At the front of a glass cutting table, sheets up to 25.5 thick slide in under a steel box beam, and behind it a clamp comes down. We want a fixed barrier that narrows this opening along the 4000 wide table. The beam's underside is 80 above the felt, the beam is 101.6 deep from front to back, and its edges are rounded to 9.5. The barrier stays on that underside for good and carries a replaceable rubbing strip, 19.05 high and 6.35 thick. The strip's centreline is 36 below the beam, and its front must not stand ahead of the beam's. Sixteen M4 x 12 screws hold it, 246 apart, with the row's middle 80 to the right of the table's. The barrier gets knocked by glass edges and hands. Between it and the clamp a light beam runs along the table, 32 above the felt, and stops the machine when it is broken. One per machine, 60 a year.

One leg to weld and one leg to hang down: that is a rolled angle, and in S235 it joins the beam directly. I take 44.45 x 44.45 x 4.76, sawn to 4000.

The hanging leg ends 35.5 above the felt. The leg backs all but the lowest 1 mm of the strip, and 9 mm remain between the strip and the thickest glass. Over 6.4 glass 28 mm stay open, and 34.5 with none, so fingers can reach the clamp about 90 mm behind the strip. The barrier alone doesn't guard the clamp, and the light beam doesn't make up for it: a finger 20 thick, laid flat on 6.4 glass, reaches 26.4 above the felt and passes under the beam at 32. So the clamp must come down only while everyone at the table holds down two buttons, one for each hand and out of reach of the clamp, and it must stop when any is let go. This must be fitted, and tried with no hand near the clamp, before the machine is used. Set 16 mm behind the beam's front, the welded leg lies on the flat, clear of the rounded edge, and the strip stays within the beam's front face.

The sixteen holes are tapped M4 in a jig, 36 below the beam. The 4.76 leg gives nearly seven turns of thread, and a 12 mm screw through the 6.35 strip fills them. No nuts are needed behind, where the clamp would make them hard to reach. The angle is painted with the beam.

The part in build123d (millimetres):

```python
"""Guard angle, drawn upside down: z = 0 is the beam's underside, z points down and x to the table's left.

UPPER_LOW and GUARD_Z are heights above the floor.
"""

from build123d import *

UP = (0, 0, 1)
BACK = (0, 1, 0)
ON_BASE = (Align.CENTER, Align.CENTER, Align.MIN)


def row(count, pitch, middle=0):
    return [middle + (k - (count - 1) / 2) * pitch for k in range(count)]


HALF = 2000
UPPER_LOW = 980
GUARD_ANGLE = {"type": "angle", "w": 44.45, "h": 44.45, "wall": 4.76}
GUARD_SCREWS = row(16, 246, 80)
GUARD_Z = 944


def at(origin, z=UP, x=None):
    return Plane(origin, x_dir=x, z_dir=z).location


def section(stock):
    """A stock section across X, w along Y and h along Z."""
    kind = stock["type"]
    with BuildSketch(Plane.YZ) as shape:
        if kind == "box":
            RectangleRounded(stock["w"], stock["h"], stock["r"])
            RectangleRounded(stock["w"] - 2 * stock["wall"], stock["h"] - 2 * stock["wall"], stock["r"] - stock["wall"], mode=Mode.SUBTRACT)
        elif kind == "rect":
            RectangleRounded(stock["w"], stock["h"], stock["r"]) if "r" in stock else Rectangle(stock["w"], stock["h"])
        elif kind in ("round", "tube"):
            Circle(stock["d"] / 2)
            if kind == "tube":
                Circle(stock["d"] / 2 - stock["wall"], mode=Mode.SUBTRACT)
        elif kind == "angle":
            Rectangle(stock["w"], stock["wall"], align=Align.MIN)
            Rectangle(stock["wall"], stock["h"], align=Align.MIN)
        elif kind == "channel":
            Rectangle(stock["w"], stock["h"], align=(Align.CENTER, Align.MIN))
            with Locations((0, stock["wall"])):
                Rectangle(stock["w"] - 2 * stock["wall"], stock["h"], align=(Align.CENTER, Align.MIN), mode=Mode.SUBTRACT)
        else:
            Polygon(*stock["outline"], align=None)
    return shape.sketch


def boss(spots, d, height, way=UP, mode=Mode.ADD):
    with Locations(*[at(p, way) for p in spots]):
        Cylinder(d / 2, height, align=ON_BASE, mode=mode)


def drill(spots, d, depth, way=UP):
    boss(spots, d, depth, way, Mode.SUBTRACT)


with BuildPart() as angle:
    extrude(section(GUARD_ANGLE), amount=HALF, both=True)
    drill([(-x, 0, UPPER_LOW - GUARD_Z) for x in GUARD_SCREWS], 4, GUARD_ANGLE["wall"], BACK)

result = angle.part
```
